- Carries the bearings of a small bevel pinion in a robot's wrist, so that pinion and bearings go into the aluminium housing as one unit, from behind.
- Datum: the wrist's cross axis; distances run back from it along the pinion's shaft.
- Pinion: its head, 21.9 mm across, lies in front of the unit. A 13 mm journal runs back from it.
- Front bearing: drawn-cup needle bearing 13 x 19 x 12, from 61 to 73 mm.
- Rear bearing: double-row ball bearing 10 x 22 x 10, from 102 to 112 mm. A flat plate closes the housing at 112 mm.
- Housing: bored to suit. From 72 to 112 mm its skin lies 21 mm or more from the shaft's line, except on one side of the wrist: there it is cut back for a side cover, to 14 mm from that line, as far back as 92 mm.
- Tooth load: 1.54 kN across the shaft at 52 mm (1.45 kN tangential and 0.52 kN radial), and 80 N backward.
- Spur gear: the shaft runs on through the plate and carries it. At 133 mm its teeth add 0.84 kN in the direction of the 1.45 kN, and 0.30 kN against the 0.52 kN.
- Runs in oil. 900 a year.

Two bearings in line, in a soft housing, want one steel sleeve whose seats are ground together. It is turned from C45 and ground outside and in both seats.

- The pinion's head has to pass through the housing's bore ahead of the sleeve. With 21.9 mm to clear, the nose is 23 mm, less 0.03 mm to slide. That leaves a 2 mm wall round the needle bearing.
- Behind 96 mm the body grows to 28 mm. The step stops the sleeve in the housing, and the wall round the ball bearing is 3 mm.
- Between the seats the bore is 15 mm, which clears the journal by 1 mm all round and gives both bearings a shoulder.
- The bevel teeth overhang the front bearing, and the spur gear overhangs the rear one. With levers from the rear bearing's middle at 107 mm, the front one takes (1.45 × 55 - 0.84 × 26) / 40 = 1.45 kN tangentially and (0.52 × 55 + 0.30 × 26) / 40 = 0.91 kN radially, together 1.7 kN. That is why it is a needle bearing, set as far forward as the head allows.

The model, in CadQuery:

```python
"""Cartridge."""

import cadquery as cq

SLIP = 0.03
EDGE = 0.5
NEEDLE_BEARING = (13, 19, 12)
THRUST_BEARING = (10, 22, 10)

GEAR_ROOM_END = -112
CARTRIDGE_START = 61
CARTRIDGE_NOSE = 23
CARTRIDGE_BODY = 28
CARTRIDGE_STEP = 96
CARTRIDGE_BORE = 15

nose = (
    cq.Workplane("XY", origin=(0, 0, CARTRIDGE_START))
    .circle((CARTRIDGE_NOSE - SLIP) / 2)
    .extrude(CARTRIDGE_STEP - CARTRIDGE_START)
)
body = (
    cq.Workplane("XY", origin=(0, 0, CARTRIDGE_STEP))
    .circle((CARTRIDGE_BODY - SLIP) / 2)
    .extrude(-GEAR_ROOM_END - CARTRIDGE_STEP)
    .faces("<Z").edges("%CIRCLE").chamfer(EDGE)
)

# The through bore, with a bearing seat at either end
cartridge = (
    nose.union(body)
    .faces(">Z").workplane(origin=(0, 0, -GEAR_ROOM_END))
    .cboreHole(CARTRIDGE_BORE, THRUST_BEARING[1], THRUST_BEARING[2])
    .faces("<Z").workplane(origin=(0, 0, CARTRIDGE_START))
    .hole(NEEDLE_BEARING[1], NEEDLE_BEARING[2])
)

# Every remaining outer edge is chamfered
result = (
    cartridge
    .faces("<Z or >Z").edges("%CIRCLE").chamfer(EDGE)
    .edges("%CIRCLE")
    .filter(lambda e: abs(e.radius() - CARTRIDGE_BORE / 2) < 1e-3)
    .chamfer(EDGE)
)
```
